Three small valves on each transmitter are worked by bare or gloved hands, a few turns at a time. I need the grip for their spindles: 1,200 a year, in an engine room with oil, wash water and 50 °C air.

The spindle's stem is 5.97 mm in diameter. Measured down from its tip, it has a flat 0.6 mm deep over the first 6.5 mm. With the valve shut, the hexagon of the packing gland comes up to 11.5 mm below the tip, and the grip must not touch it. The spindle rises 3 mm as it opens.

The grip must not slip round the stem or work loose. It should come off with a hex key when the packing is renewed, and nothing should stick out to catch a glove.

A cross bar gives good torque for little work: bright bar of stainless 303, 12 mm in diameter and 55 long, with chamfered ends. It needs no coating in an oily, wet room.

The stem enters a 6 mm blind hole in the middle, 9.5 mm deep. The bar's underside is then 9.5 mm below the tip, 2 mm clear of the gland with the valve shut. The blind end sets the height without measuring.

An M5 set screw presses on the stem's flat and takes the torque. It lies along the bar, not across it, so nothing stands out from the grip. It goes in through a 5.5 mm hole, 14 mm deep, in one end; the M5 thread continues from there to the stem. A screw 10 mm long disappears completely. Threadlocker keeps it tight, and a hex key still reaches it. The other end has the same plain hole.

The part in FreeCAD (millimetres):

```python
"""Handle. The bar lies along Z, with its middle at the origin.
+X points down the spindle, whose tip is at X = -3.5."""

import FreeCAD as App
import Part
from FreeCAD import Vector

STEM_D = 6
HANDLE_D = 12
HANDLE_L = 55
HANDLE_SOCKET = 3.5

handle = Part.makeCylinder(HANDLE_D / 2, HANDLE_L, Vector(0, 0, -HANDLE_L / 2))
end_edges = [e for e in handle.Edges if isinstance(e.Curve, Part.Circle)]
handle = handle.makeChamfer(0.8, end_edges)

# Flat-bottomed holes in both ends
handle = handle.cut(Part.makeCylinder(5.5 / 2, 14, Vector(0, 0, -HANDLE_L / 2)))
handle = handle.cut(Part.makeCylinder(5.5 / 2, 14, Vector(0, 0, HANDLE_L / 2 - 14)))

# Socket for the stem
socket = Part.makeCylinder(
    STEM_D / 2, HANDLE_D, Vector(-HANDLE_SOCKET, 0, 0), Vector(1, 0, 0)
)
handle = handle.cut(socket)

# M5 set screw hole, from the bottom of the +Z end's hole into the socket
set_hole = Part.makeCylinder(
    5 / 2, HANDLE_L / 2 - 15, Vector(0, 0, HANDLE_L / 2 - 14), Vector(0, 0, -1)
)

result = handle.cut(set_hole)
Part.show(result)
```
